Design the rear side plate of a ring roller's frame, which carries the back ends of its shafts. Datum: middle of the plate's foot; sizes are (across, up) in mm, seen from the front.

- Base: the foot stands on it.
- Two flanged bushes, 20 mm outside, 8 mm long under the flange: (1.5, 100) and (-17.5, 59.2). Loads up to about 4.5 and 4 kN, on a hard pull at the crank.
- A rocking shaft with a 15.95 mm journal: (9.7, 32.3), 0.9 kN.
- Foot block in front, with M8 threads at (±40, 8.5).
- Spacer in front at (-45, 88), with an M8 thread and a 13.97 mm pilot, 3 mm long, that lines up the plates.
- Gear cover behind: a round-ended rim, 59 mm wide, centred on the two bush axes and needing support all round. Its two posts have M5 studs 7 mm long, 21 mm either side of the midpoint between those axes, square to their line.

Yearly need: 3,000.

Everything here hangs on hole positions, so the plate is laser cut from 8 mm S235 with its seats and the rocking shaft's hole undersize. The two 20 mm bush seats, the 14 mm pilot seat and the rocking shaft's 16 mm hole are then bored in one set-up, measured from the foot. The plate is powder coated with the bores masked.

Eight millimetres matches the bushes' length and takes the 7 mm post studs in tapped M5 holes. The larger bush load gives 4500 / (20 x 8) = 28 MPa in its seat.

The pilot seat is 3.5 mm deep for a 3 mm pilot, so the spacer's shoulder meets the plate first. Three 8.5 mm holes pass the M8 screws, and the rocking shaft runs straight in a 16 mm hole, bored because its journal has only 0.05 mm of play.

The outline follows the cover. Its top is an arc of 29.5 mm about the upper bush, the rim's own radius, and one edge runs down the cover's straight side before it flares to the 110 mm foot.

The model, in OpenSCAD:

```openscad
// Rear plate, seen from the front. Y is measured from the base's underside, so the foot is at Y = 8; the cover's side is Z = 0.

$fn = 96;
EPS = 0.01;

function polar(radius, angle) = radius * [cos(angle), sin(angle)];

BASE_T = 8;
PLATE_W = 110;
PLATE_T = 8;
MODULE = 2.5;
TEETH = 18;
LOWER_ANGLE = -115;
ARM = 41;
ARM_ANGLE = -28;
NOTCH_ANGLE = -59.5;
// from the rocking shaft, CROSS, to IDLER: degrees off upright, and mm
LEAN = 30;
REACH = 56;
UPPER = [1.5, 108];
LOWER = UPPER + polar(MODULE * TEETH, LOWER_ANGLE);
IDLER = UPPER + polar(ARM, ARM_ANGLE);
CROSS = IDLER - polar(REACH, 90 - LEAN);
TIE = [-45, 96];
FOOT_Y = 40;
FOOT_Z = 16.5;
FRAME_SCREWS = [[-FOOT_Y, FOOT_Z], [FOOT_Y, FOOT_Z], TIE];
REAR_HOLE = 8.5;
TOP_R = 29.5;
SHOULDER_Z = 102;
TOE_Z = 21;
KNEE_ANGLE = -50;
CORNER_R = 3;
PILOT_D = 14;
PILOT_SEAT = 3.5;
BUSH_D = 20;
JOURNAL_D = 16;
COVER_SCREW = 5;
COVER_SCREW_AT = 21;
MESH = (UPPER + LOWER) * 0.5;
COVER_SCREWS = [for (side = [-1, 1]) MESH + polar(side * COVER_SCREW_AT, LOWER_ANGLE + 90)];
NOTCH_R = ARM - TOP_R;

// An upright edge, a slope up to the round top, and a slope down to the toe.
module plate_outline() {
    shoulder = [-PLATE_W / 2, SHOULDER_Z];
    toe = [PLATE_W / 2, TOE_Z];
    notch = UPPER + polar(ARM, NOTCH_ANGLE);
    away = shoulder - UPPER;
    knee = notch + polar(NOTCH_R, KNEE_ANGLE);
    top_from = 360 + atan2(away.y, away.x) - acos(TOP_R / norm(away));
    top_to = LOWER_ANGLE + 90;
    // the rear plate closes the gear cover
    bend = UPPER + polar(TOP_R, top_to) + polar(MODULE * TEETH / 2, LOWER_ANGLE);
    below = BASE_T - 2 * CORNER_R; // the foot is trimmed later, to keep its corners sharp

    polygon(concat(
        [shoulder, [shoulder.x, below], [toe.x, below], toe, knee, bend],
        [for (i = [0:$fn]) UPPER + polar(TOP_R, top_to + (top_from - top_to) * i / $fn)]
    ));
}

module plate_blank() {
    linear_extrude(PLATE_T)
        difference() {
            offset(r = CORNER_R) offset(delta = -CORNER_R)
                offset(r = -CORNER_R) offset(delta = CORNER_R)
                    plate_outline();
            translate([-PLATE_W / 2 - 1, BASE_T - 3 * CORNER_R])
                square([PLATE_W + 2, 3 * CORNER_R]);
        }
}

inner_face = PLATE_T;
holes = [
    [BUSH_D, [UPPER, LOWER]],
    [JOURNAL_D, [CROSS]],
    [REAR_HOLE, FRAME_SCREWS],
    [COVER_SCREW, COVER_SCREWS]
];

difference() {
    plate_blank();
    for (hole = holes, place = hole[1])
        translate([place.x, place.y, -EPS])
            cylinder(d = hole[0], h = PLATE_T + 2 * EPS);
    translate([TIE.x, TIE.y, inner_face - PILOT_SEAT])
        cylinder(d = PILOT_D, h = PILOT_SEAT + EPS);
}
```
